Each coil of our dry-type transformer is wound on a tube, which then slips over a core limb and insulates the winding from it. At three a transformer, we use 1,200 a year.

Measure from the limb's axis, halfway up the window. The limb is 60 wide and 105 deep with square corners, and the window is 228 high. After the coil is lowered, a wedge 3 thick and 40 wide is driven down between limb and tube at front and at back. The first winding is covered aluminium strip, 3 thick, laid flat and directly on the tube. With its end collars it is 216 high, centred in the window.

The winding works at 240 V and must survive a 10 kV impulse to the earthed limb. Its hottest spot may reach about 200 °C. Keep the outside within 68 × 117, as the coils stand close together.

Heat near 200 °C and the pull of the strip rule out ordinary plastics and card. The tube is glass cloth bonded with resin, wound on the coil's own mandrel, so it needs no separate tool and the winding follows straight on.

The bore is 62 × 111. Front and back leave 3 each for the wedges. The sides leave only 1 each, since every extra millimetre there would widen the coil. The corners inside have a radius of 2 and clear the limb's square edges.

The wall is 2, so a 10 kV impulse puts 5 kV/mm across it. It brings the outside to 66 × 115, with corners of radius 4 for the 3 mm strip to turn round. At 216 the tube runs the full height of winding and collars, and stays 6 clear of the yoke at each end.

The part in CadQuery (millimetres):

```python
"""Coil tube, round the limb's axis. It stands on z = 0, so the middle of the window is at z = 108."""

import cadquery as cq

COIL_H = 216
DUCT = 10
BORE_W, BORE_D, BORE_R = 62, 111, 2
LAYERS = {  # from the limb outward: the duct under the layer, and its build
    "tube": (0, 2),
    "LV inner": (0, 7.5),  # two layers
    "LV outer": (DUCT, 7.5),  # two layers
    "barrier": (DUCT, 1),
    "HV inner": (0, 9.5),  # four layers
    "HV outer": (DUCT, 7),  # three layers; the last runs downward, and is tapped at every fifth turn from the 70th
}
STICK_W = 8


def layer(name):
    """Width, depth and corner radius of a coil layer's inside and of its outside."""
    w, d, r = BORE_W, BORE_D, BORE_R
    for key, (duct, build) in LAYERS.items():
        if duct:
            r = STICK_W / 2  # it turns round the heads of the sticks
        inside = (w, d + 2 * duct, r)
        w, d, r = w + 2 * build, d + 2 * (duct + build), r + build
        if key == name:
            return inside, (w, d, r)


def rounded_block(w, d, r):
    """Upright block of the coil's height with rounded corners."""
    return cq.Workplane("XY").rect(w, d).extrude(height).edges("|Z").fillet(r)


name = "tube"
height = COIL_H

inside, outside = layer(name)
ring = rounded_block(*outside).cut(rounded_block(*inside))

result = ring
```
